On each side of a mower this lever raises the cutting deck as an electric actuator pushes it, swinging 64 degrees down from its top position. From its pivot, a 28 mm hub, and with the deck's arm lying level to the rear, it takes a 12 mm deck pin at 145 mm, an 8 mm tie-rod pin 92 mm forward and 99 mm up, an 8 mm actuator pin 26 mm forward and 67 mm up, and two 8 mm spacer tenons, 78 forward and 73 up and 58 forward and 56 up, which hold a second plate outboard of the actuator. The actuator stalls at 1,500 N, 41 mm outboard of the lever's plane; there are 18 mm between the deck's bush and the frame rail for the lever, it works among wet clippings, and 2,000 are needed a year.

All its holes lie in one plane, so a flat 6 mm S235 blank does the job. It is laser-cut, and the pin holes are drilled in a jig to hold their spacing. The hub's hole is 28.4 mm, for welding the hub in.

If the deck jams, 1,500 N on a lever of up to 72 mm makes 108 N m, or 745 N across the arm at the deck pin. The lower arm is 31 mm deep just beyond the hub. With 103 mm of lever there, the stress is about 80 MPa.

The actuator's offset also twists the upper part with 1,500 × 0.041 = 62 N m. I keep it about 90 mm wide between hub and actuator pin, which holds the shear near 57 MPa. Corner radii of 25 and 30 mm join the two arms.

The model, in FreeCAD:

```python
"""Front crank."""

import math
import FreeCAD as App
import Part
from FreeCAD import Vector

PIN_PLAY = 0.2
PIVOT_PIN = 12
LINK_PIN = 8
CRANK_T = 6
CRANK_ARM = 145
TIE_ARM, PUSH_ARM = (135, 133), (72, 111)  # radius and angle from the lower arm
LOWER_ARM = ((-28, -14, 25), (0, -28, 25), (105, -28, 60), (160, -14, 13), (160, 15, 13), (135, 15, 13), (112, 3, 30), (42, 3, 25))  # x, y, corner radius
FRONT_ARM = ((14, 26, 30), (-12, 78, 8), (-70, 86, 15), (-88, 117, 11), (-110, 100, 11), (-92, 42, 30))
REAR_ARM = ((12, 20, 30), (-24, 50, 20), (-60, 72, 20), (-86, 118, 11), (-111, 101, 11), (-58, 4, 30))
SPACERS = ((-78, 73), (-58, 56))
HUB_D = 28


def polar(radius, angle, centre=(0, 0)):
    return centre[0] + radius * math.cos(math.radians(angle)), centre[1] + radius * math.sin(math.radians(angle))


def outline(points, radii):
    """A polygon with rounded corners: one radius for each."""
    points = [Vector(x, y, 0) for x, y in points]
    arcs = []
    for i, (point, radius) in enumerate(zip(points, radii)):
        back = (points[i - 1] - point).normalize()
        ahead = (points[(i + 1) % len(points)] - point).normalize()
        half = back.getAngle(ahead) / 2
        reach = radius / math.tan(half)
        middle = (back + ahead).normalize() * (radius / math.sin(half) - radius)
        arcs.append((point + back * reach, point + middle, point + ahead * reach))
    edges = []
    for i, arc in enumerate(arcs):
        edges.append(Part.LineSegment(arcs[i - 1][2], arc[0]).toShape())
        edges.append(Part.Arc(*arc).toShape())
    return Part.Face(Part.Wire(edges))


driven = True

corners = LOWER_ARM + (FRONT_ARM if driven else REAR_ARM)
profile = outline([corner[:2] for corner in corners], [corner[2] for corner in corners])
profile.translate(Vector(0, 0, -CRANK_T / 2))
crank = profile.extrude(Vector(0, 0, CRANK_T))

holes = [((0, 0), HUB_D + 2 * PIN_PLAY), ((CRANK_ARM, 0), PIVOT_PIN + PIN_PLAY)]
for centre in [polar(*TIE_ARM), *([polar(*PUSH_ARM), *SPACERS] if driven else [])]:
    holes.append((centre, LINK_PIN + PIN_PLAY))
for (x, y), diameter in holes:
    crank = crank.cut(Part.makeCylinder(diameter / 2, CRANK_T + 2, Vector(x, y, -CRANK_T / 2 - 1)))

result = crank
Part.show(result)
```
